Four arms carry the rotors of a mine inspection drone. Measure u outward from the drone's centre, v across the arm, and z up from the arm's top.

- Inner end: held in a 10 mm gap between two plates by M3 bolts at u 56.3, v ±16.3.
- A 6 mm spacer stands at u 21.5, v +1.35 or -1.35 depending on the corner. It stays when an arm is changed.
- Motor: on top at u 226.7, four M3 on a 19 mm circle at 45 degrees to the arm, with a 10 mm opening under its shaft.
- Guard struts bolt on top, M3, at u 171 and 252.7. A radio holder hangs from M3 bolts at u 131 and 171.
- Load: 15 N upward at the motor, 0.27 N m about its axis.
- First bending mode above 70 Hz with a 95 g motor and propeller.
- One arm fits every corner. 80 a year, used in damp and dust.

The frequency decides this piece. A solid 4 mm plate, 38 mm wide, has 203 mm⁴ and would ring at about 47 Hz. I mill a girder from 16 mm 7075-T6 plate: a trussed deck on two trussed walls. At mid-arm its four chords, about 4.7 x 2.5 mm and 13.5 mm apart in height, give 4 x 4.7 x 2.5 x 6.75² = 2,140 mm⁴. Bending alone would allow some 150 Hz; shear in the open walls and the thin end bring that down to an estimated 80 to 120 Hz, to be tested.

The depth is 10 mm in the clamp, 16 mm from u 81 to 161, and 4 mm at the motor, so short screws reach it. Diagonals are 1.6 mm wide in the deck, but 4 mm where a bolt passes. Window corners have a 2.1 mm radius for the cutter.

The root is a fork with a 9 mm slot. It clears the spacer on either side of the midline, so the arm suits all corners and draws straight out once it is unbolted.

CAD program (build123d, mm):

```python
"""Arm."""

import math
from functools import cache
from build123d import *

QUADRANTS = [(1, 1), (1, -1), (-1, -1), (-1, 1)]  # front right, rear right, rear left, front left
MOTOR_X, MOTOR_Y = 170, 150
PLAY = 0.3
M3_CLEAR = 3.2  # plates
CORNER_R = 1.6  # inside corners of the plates
EYE_D = 8.5  # a plate round an M3 bolt
ARM_L = math.hypot(MOTOR_X, MOTOR_Y)
ARM_ANGLE = math.degrees(math.atan2(MOTOR_Y, MOTOR_X))
ARM_DEPTH, ARM_SEAT_T = 16, 4
ARM_ROOT_T = 10  # between the centre plates
ARM_ROOT_W, ARM_TIP_W = 44, 28
ARM_TAPER_FROM = 56
CHORD_T, CHORD_ROOT_W, CHORD_TIP_W = 2.5, 6.5, 2  # the deck is as thick as its chords
DIAGONAL_W, BOLTED_DIAGONAL_W, WALL_DIAGONAL_W = 1.6, 4, 1.2
TRUSS_FROM, TRUSS_PITCH, TRUSS_NODES, TRUSS_END = 81, 20, 7, 215
WALL_FROM, WALL_KNEE, WALL_END, WALL_NODES = TRUSS_FROM - TRUSS_PITCH, TRUSS_FROM + 4 * TRUSS_PITCH, TRUSS_END - 1, 8
ARM_PROFILE = [(0, ARM_ROOT_T), (WALL_FROM, ARM_ROOT_T), (TRUSS_FROM, ARM_DEPTH), (WALL_KNEE, ARM_DEPTH), (WALL_END, ARM_SEAT_T), (2 * ARM_L, ARM_SEAT_T)]  # u and depth
ARM_CORNER_R = 2.1
STRUT_BOLT_U, HOLDER_BOLT_U = 171, 131
TIP_BOLT_U, TIP_TAB_W, TIP_TAB_R = ARM_L + 26, 10, 4.5
SEAT_RELIEF = 10
ROOT_SPACER_D, ROOT_FORK_W, ROOT_BAR = 6, 13.5, 1.6
STACK_PITCH = 30.5  # controller stack, 30.5 x 30.5 M3
ARM_BOLT = (53, 25)
MOTOR_PCD = 19


def polar(radius, angle, centre=(0, 0)):
    return centre[0] + radius * math.cos(math.radians(angle)), centre[1] + radius * math.sin(math.radians(angle))


def arm_half(u):
    return (ARM_ROOT_W + (ARM_TIP_W - ARM_ROOT_W) * (u - ARM_TAPER_FROM) / (ARM_L - ARM_TAPER_FROM)) / 2


def arm_inside(u):
    """Half the width between the arm's walls."""
    return arm_half(u) - CHORD_ROOT_W - (CHORD_TIP_W - CHORD_ROOT_W) * (u - ARM_TAPER_FROM) / (TRUSS_END - ARM_TAPER_FROM)


def arm_depth(u):
    return next(d0 + (d1 - d0) * (u - u0) / (u1 - u0) for (u0, d0), (u1, d1) in zip(ARM_PROFILE, ARM_PROFILE[1:]) if u <= u1)


def arm_place(x, y):
    """u and v of a place on the front right arm."""
    return polar(math.hypot(x, y), math.degrees(math.atan2(y, x)) - ARM_ANGLE)


def four(x, y):
    return [(sx * x, sy * y) for sx, sy in QUADRANTS]


def link(a, b, width):
    """A strip with round ends from a to b, to be added to the open sketch."""
    return Pos((a[0] + b[0]) / 2, (a[1] + b[1]) / 2) * SlotCenterToCenter(math.dist(a, b), width, rotation=math.degrees(math.atan2(b[1] - a[1], b[0] - a[0])), mode=Mode.PRIVATE)


def inset_corners(points, insets):
    """The corners of an anticlockwise outline whose sides are each moved inward by their own amount."""
    sides = [(Vector(a), (Vector(b) - Vector(a)).normalized(), d) for a, b, d in zip(points, [*points[1:], points[0]], insets)]
    corners = []
    for (_, before, d0), (corner, after, d1) in zip([sides[-1], *sides], sides):
        turn = before.cross(after).Z
        moved = corner + ((after * d0 - before * d1) / turn if abs(turn) > 1e-6 else Vector(-after.Y, after.X) * d1)
        corners.append((moved.X, moved.Y))
    return corners


STACK_HOLES = four(STACK_PITCH / 2, STACK_PITCH / 2)
ROOT_BOLTS = [(u, side * v) for u, v in [arm_place(*ARM_BOLT)] for side in (1, -1)]  # alike on both sides, so that one arm serves all four corners
DECK_BOLTS = [(HOLDER_BOLT_U, 0), (STRUT_BOLT_U, 0)]
MOTOR_HOLES = [polar(MOTOR_PCD / 2, 45 + 90 * k, (ARM_L, 0)) for k in range(4)]


def rounded(window, radius=CORNER_R):
    """A window with its corners as a cutter leaves them."""
    return offset(offset(window, -radius, mode=Mode.PRIVATE), radius, mode=Mode.PRIVATE)


def truss_bays(nodes):
    """The triangles of a zigzag, anticlockwise: each one's corners, as u and side, and its edges."""
    bays = [nodes[k:k + 3][::-nodes[k + 1][1]] for k in range(len(nodes) - 2)]
    return [(corners, list(zip(corners, [*corners[1:], corners[0]]))) for corners in bays]


def root_outline():
    heel = arm_place(*STACK_HOLES[0])[0] - ROOT_SPACER_D / 2
    return [(heel, -ROOT_FORK_W / 2), (ARM_TAPER_FROM, -ARM_ROOT_W / 2), (ARM_TAPER_FROM, ARM_ROOT_W / 2), (heel, ROOT_FORK_W / 2)]


def root_bay(crossbar):
    return inset_corners(root_outline(), [ROOT_BAR, crossbar / 2, ROOT_BAR, 1.5 * ROOT_SPACER_D])


def deck_windows():
    nodes = [(ARM_TAPER_FROM, -1), (ARM_TAPER_FROM, 1), *[(TRUSS_FROM + k * TRUSS_PITCH, -(-1) ** k) for k in range(TRUSS_NODES)], (TRUSS_END, 1), (TRUSS_END, -1)]
    with BuildSketch() as windows:
        Polygon(*root_bay(DIAGONAL_W), align=None)
        for corners, edges in truss_bays(nodes):
            bars = [0 if a[1] == b[1] else (BOLTED_DIAGONAL_W if ((a[0] + b[0]) / 2, 0) in DECK_BOLTS else DIAGONAL_W) / 2 for a, b in edges]
            Polygon(*inset_corners([(u, side * arm_inside(u)) for u, side in corners], bars), align=None)
        with Locations(*ROOT_BOLTS, *DECK_BOLTS):
            Circle(EYE_D / 2, mode=Mode.SUBTRACT)
    return [rounded(window, ARM_CORNER_R) for window in windows.faces()]


def wall_windows():
    """Seen from the side, as u and z."""
    windows = []
    for corners, edges in truss_bays([(WALL_FROM + k * TRUSS_PITCH, (-1) ** k) for k in range(WALL_NODES)]):
        with BuildSketch() as window:
            bay = [(u, -CHORD_T if side > 0 else CHORD_T - arm_depth(u)) for u, side in corners]
            Polygon(*inset_corners(bay, [0 if a[1] == b[1] else WALL_DIAGONAL_W / 2 for a, b in edges]), align=None)
        windows.append(rounded(window.face(), ARM_CORNER_R))
    return windows


def arm_channel():
    """The room between the walls, under the deck."""
    start, end = ARM_TAPER_FROM, TRUSS_END - DIAGONAL_W / 2
    with BuildSketch() as channel:
        Polygon(*root_bay(0), align=None)
        Polygon(*[(u, side * arm_inside(u)) for u, side in ((start, -1), (end, -1), (end, 1), (start, 1))], align=None)
        with Locations(*ROOT_BOLTS):
            Circle(EYE_D / 2, mode=Mode.SUBTRACT)
    return rounded(channel.face(), ARM_CORNER_R)


@cache
def make_arm():
    """Its x is u, and z = 0 is its top. Its root forks round a spacer of the controller stack, so that it draws out once its motor and all its bolts, the guard struts' too, are off."""
    root, (spacer_u, spacer_v) = root_outline(), arm_place(*STACK_HOLES[0])
    from_above, from_aside, channel = deck_windows(), wall_windows(), arm_channel()
    with BuildPart() as arm:
        with BuildSketch() as plan:
            Polygon(*root[:2], (ARM_L, -ARM_TIP_W / 2), (ARM_L, ARM_TIP_W / 2), *root[2:], align=None)
            with Locations((ARM_L, 0)):
                Circle(ARM_TIP_W / 2)
            add(link((ARM_L, 0), (TIP_BOLT_U, 0), TIP_TAB_W))
            fillet(plan.vertices().sort_by_distance((ARM_L + ARM_TIP_W / 2, 0))[:2], TIP_TAB_R)
            add(link((0, 0), (spacer_u, 0), ROOT_SPACER_D + PLAY + 2 * abs(spacer_v)), mode=Mode.SUBTRACT)
            fillet(plan.vertices().sort_by_distance((0, 0))[:4], 0.8)
            add(from_above, mode=Mode.SUBTRACT)
        extrude(amount=ARM_DEPTH, dir=(0, 0, -1))
        with BuildSketch(Plane.XZ):
            Polygon((0, 0), *[(u, -depth) for u, depth in ARM_PROFILE], (ARM_PROFILE[-1][0], 0), align=None)
            add(from_aside, mode=Mode.SUBTRACT)
        extrude(amount=ARM_ROOT_W, both=True, mode=Mode.INTERSECT)
        extrude(Pos(0, 0, -CHORD_T) * channel, amount=ARM_DEPTH, dir=(0, 0, -1), mode=Mode.SUBTRACT)
        with Locations(*ROOT_BOLTS, *DECK_BOLTS, *MOTOR_HOLES, (TIP_BOLT_U, 0)):
            Hole(M3_CLEAR / 2)
        with Locations((ARM_L, 0)):
            Hole(SEAT_RELIEF / 2)
    return arm.part


result = make_arm()
```
